Tyre for the driven wheels of a 150 g floor robot that counts its distance by wheel turns.
- The axle runs 14 mm above the floor.
- The hub is 20 mm across and 6.4 mm wide. Six lugs stand on it at equal angles, centred on its width: 4 mm wide round the rim, 2 mm long along the axle and 0.8 mm high.
- The wheel turns in a well of 14.8 mm radius, 8 mm wide, centred on the hub.
- Drive torque: 15 mN·m, 27 mN·m at stall.
- A child leaning on the robot puts 50 N on each wheel.
- Smooth floors, card edges and a 10° ramp; no marks on the floor.
- Fitted by hand, without glue.
- 60,000 a year.

Grip without glue calls for an elastic ring that keys to the hub. TPE gives the grip and runs on ordinary injection moulding machines.

The bore is moulded at 19.4 mm, so it stretches 3 % over the 20 mm hub and holds itself tight. Six pockets take the lugs. They carry the torque: 27 mN·m at a radius of about 10.4 mm is only 2.6 N over all six. Because the pockets are closed at both sides, the lugs also stop the tyre walking off.

The outside is moulded at 28 mm, as the axle height asks, and falls 0.1 mm in radius toward each edge. Stretched on, it grows by up to 0.4 mm, which the distance count must allow for. The width is 6.4 mm, which leaves 0.8 mm to each side of the well.

Each shoulder has 18 notches, 1.4 mm wide at their inner ends and 0.7 mm deep. Those of one side lie between those of the other, so the wheel does not bump from block to block. A plain band 0.6 mm wide runs between the rows, and the mould parts there.

The model, in FreeCAD:

```python
"""Tyre."""

import math
import FreeCAD as App
import Part
from FreeCAD import Vector

WHEEL_R = 14
DRAFT = 0.7
TYRE_W, TREADS, TREAD_W, TREAD_DEPTH = 6.4, 18, 1.4, 0.7
RIM_D = 20
SPOKES = 6
LUG_W = 4
LUG_H = 0.8
TYRE_STRETCH = 0.03  # the tyre is drawn as moulded, 3 % under its hub

Z = Vector(0, 0, 1)


def tan(degrees):
    return math.tan(math.radians(degrees))


def blade(x0, x1, y0, y1, root, tip):
    """A rib or a blade of steel, of this size at its tip and drafted toward its root."""
    grow = abs(tip - root) * tan(DRAFT)  # on each side
    wires = []
    for z, g in ((root, grow), (tip, 0)):
        a, b, c, d = x0 - g, x1 + g, y0 - g, y1 + g
        wires.append(Part.makePolygon([Vector(a, c, z), Vector(b, c, z), Vector(b, d, z), Vector(a, d, z), Vector(a, c, z)]))
    return Part.makeLoft(wires, True, True)


def lugs():
    """The lugs that key a tyre to its hub."""
    ring = Part.makeCylinder(RIM_D / 2 + LUG_H, 2, Vector(0, 0, -1))
    ring = ring.cut(Part.makeCylinder(RIM_D / 2 - 1, 2, Vector(0, 0, -1)))
    box = Part.makeBox(3, LUG_W, 2, Vector(RIM_D / 2 - 1.5, -LUG_W / 2, -1))
    boxes = Part.makeCompound([box.rotated(Vector(), Z, i * 360 / SPOKES) for i in range(SPOKES)])
    return ring.common(boxes).removeSplitter()


def make_tyre():
    half, bore = TYRE_W / 2, RIM_D / 2 * (1 - TYRE_STRETCH)
    points = [(bore, -half), (WHEEL_R - 0.1, -half), (WHEEL_R, 0), (WHEEL_R - 0.1, half), (bore, half), (bore, -half)]
    section = Part.Face(Part.makePolygon([Vector(x, 0, z) for x, z in points]))
    tyre = section.revolve(Vector(), Z, 360)
    rims = [e for e in tyre.Edges if isinstance(e.Curve, Part.Circle) and abs(e.CenterOfMass.z) > 1]
    tyre = tyre.makeFillet(0.5, rims)
    tyre = tyre.cut(lugs())
    # block tread: the notches of one shoulder lie between those of the other
    notches = []
    for side, start in ((1, 0), (-1, 180 / TREADS)):
        notch = blade(WHEEL_R - TREAD_DEPTH, WHEEL_R + 1, -TREAD_W / 2, TREAD_W / 2, side * (half + 0.5), side * 0.3)
        notches += [notch.rotated(Vector(), Z, start + i * 360 / TREADS) for i in range(TREADS)]
    return tyre.cut(notches).removeSplitter()


result = make_tyre()
Part.show(result)
```
